- Four equal keys in a narrow strip worn on the forearm, pressed with the other hand.
- Datum: top face of the circuit board, at its centre.
- Switches at x = −24, −8, 8 and 24, with their tops 2.5 above the board.
- The cover's inside is 4.5 above the board; the cover is 2 thick, with four openings of 11.8 × 10.8 over the switches.
- Free space on the board is 80 × 16, less round posts of 6 diameter at x = ±36.5. The case's walls stand 1 outside the board's edges.
- Neighbouring keys must not be pressed together.
- Knocks, sweat, dust. Five a year.

Width is scarce here, so the keys share one silicone mat, pressed in a two-part mould, and need no guides of their own. At 66 × 15 mm it passes between the posts with 0.5 mm to spare at each end.

Each key is 11 × 10 mm at 16 mm pitch. That leaves 5 mm of thin web between neighbours, so pressing one hardly moves the next. Along the strip's long sides the web is only 1 mm wide, so the keys may feel stiff, and that has to be tried.

The web is 1 mm thick and hangs from a 1.5 mm rim that is held between board and cover. A plunger under each key stops 0.2 mm short of its switch.

The tops stand 1.5 mm above the cover: enough to feel, and low enough not to catch on a sleeve. They have 0.4 mm of play in their openings.

CAD program (FreeCAD, mm):

```python
"""Keypad keys."""

import FreeCAD as App
import Part
from FreeCAD import Vector

KEY_WEB = 1
KEY_ROOM = 4.5
KEY_PROUD = 1.5
STRIP_MAT = (66, 15)
KEY_RIM = 1.5
SWITCH_H, PLUNGER_GAP = 2.5, 0.2  # tact switch PTS810
STRIP_FACE = 2
STRIP_KEYS = (-24, -8, 8, 24)
STRIP_KEY = (11, 10)


def rounded_block(length, width, height, radius, x=0, z=0):
    """Block centred on (x, 0), standing on z, with rounded upright edges."""
    block = Part.makeBox(length, width, height, Vector(x - length / 2, -width / 2, z))
    upright = [e for e in block.Edges if abs(e.CenterOfMass.z - z - height / 2) < 0.01]
    return block.makeFillet(radius, upright)


def strip_keys(height):
    return [rounded_block(*STRIP_KEY, height, 2, x, KEY_ROOM) for x in STRIP_KEYS]


size = STRIP_MAT
face = STRIP_FACE
keys = strip_keys(face + KEY_PROUD)
switches = STRIP_KEYS

mat = rounded_block(*size, KEY_ROOM, 2)
mat = mat.cut(
    rounded_block(size[0] - 2 * KEY_RIM, size[1] - 2 * KEY_RIM, KEY_ROOM - KEY_WEB, 1)
)
plungers = [
    Part.makeCylinder(
        2, KEY_ROOM - SWITCH_H - PLUNGER_GAP, Vector(x, 0, SWITCH_H + PLUNGER_GAP)
    )
    for x in switches
]
mat = mat.multiFuse(plungers).removeSplitter()
mat = mat.multiFuse(keys).removeSplitter()

top = KEY_ROOM + face + KEY_PROUD
mat = mat.makeChamfer(0.6, [e for e in mat.Edges if abs(e.CenterOfMass.z - top) < 0.01])

result = mat
Part.show(result)
```
